Job: carry the crank, the last gear and the clutch spring of a toy's lifting gearbox. Positions are along the spindle, from the middle of the case.

The case has a 3.12 mm bore on each side; its inner walls are at ±12.7, its outer bosses end at ±14.8. The crank, in acetal, is fixed on the spindle from -1.6 to 12.5 in a 2.95 bore. The gear, bored 3.15, turns and slides on it between -1.7 and -8.6. Behind the gear a coil spring, 7.4 outside and 5.8 inside, needs a firm face at -11.2 that turns with the spindle.

The spring pushes with up to 25 N when the clutch slips. The gear's teeth load the spindle with 24 N near -5.6, and the crank with up to 15 N near 3.8. We make 200,000 toys a year.

The spring needs a face, and a collar on the spindle provides it. Spring force then runs from collar to gear to crank and back through the spindle, and never presses on the case.

The collar is 7.6 mm across, enough for the whole coil, and 1.2 thick. That leaves 0.3 mm to the case's wall. The spindle is 3 mm thick and 28 long, so each end sits 1.3 mm deep in its bearing. Bending stays under 200 N mm, or 75 MPa.

Turning it would waste most of a thick bar. On a header the collar is upset from 3 mm wire instead. It takes about 7.6 mm of wire, some 2.5 diameters, which may buckle in one blow; so it is gathered into a cone first and then flattened. Both ends are chamfered for assembly. A knurl for the crank's grip is rolled afterwards and is drawn smooth; nickel plating finishes it. The gear goes on over this knurl, so the plated crests must stay within 3.1 mm across to pass its 3.15 bore.

The part in build123d (millimetres):

```python
"""Crank spindle, along z from its end beside the collar; the middle of the case is at z = 14."""

from math import atan2, copysign, cos, tan
from build123d import *

SPINDLE, SPINDLE_L, COLLAR_D, COLLAR_T, COLLAR_Y = 3, 28, 7.6, 1.2, -12.4


def contour(corners, z=0, inset=0):
    """A closed wire through corners (x, y) or (x, y, radius), moved inward by inset."""
    spots = [Vector(c[0], c[1], z) for c in corners]
    hand = copysign(1, sum(a.cross(b).Z for a, b in zip(spots, spots[1:] + spots[:1])))
    bends = []
    for k, (spot, corner) in enumerate(zip(spots, corners)):
        come, go = (spot - spots[k - 1]).normalized(), (spots[(k + 1) % len(spots)] - spot).normalized()
        turn = atan2(come.cross(go).Z, come.dot(go))
        left = Vector(0, 0, 1).cross(come + go).normalized()
        spot = spot + left * (hand * inset / cos(turn / 2))
        radius = max(corner[2] - inset * hand * copysign(1, turn), 0.2) if corner[2:] and corner[2] else 0
        back = radius * tan(abs(turn) / 2)
        bends.append((spot - come * back, spot + left * copysign(radius / cos(turn / 2) - radius, turn), spot + go * back))
    edges = []
    for (start, middle, end), following in zip(bends, bends[1:] + bends[:1]):
        if (end - start).length > 1e-6:
            edges.append(Edge.make_three_point_arc(start, middle, end))
        edges.append(Edge.make_line(end, following[0]))
    return Wire(edges)


def shaft_profile(d, length, *collar):
    return [(0, 0), (d / 2 - 0.3, 0), (d / 2, 0.4), *collar, (d / 2, length - 0.4), (d / 2 - 0.3, length), (0, length)]


COLLAR_Z = COLLAR_Y + SPINDLE_L / 2
SPINDLE_PROFILE = shaft_profile(SPINDLE, SPINDLE_L, (SPINDLE / 2, COLLAR_Z), (COLLAR_D / 2, COLLAR_Z, 0.3), (COLLAR_D / 2, COLLAR_Z + COLLAR_T, 0.3), (SPINDLE / 2, COLLAR_Z + COLLAR_T))
profile = SPINDLE_PROFILE

with BuildPart() as piece:
    with BuildSketch(Plane.XZ):
        add(Face(contour(profile)))
    revolve(axis=Axis.Z)

result = piece.part
```
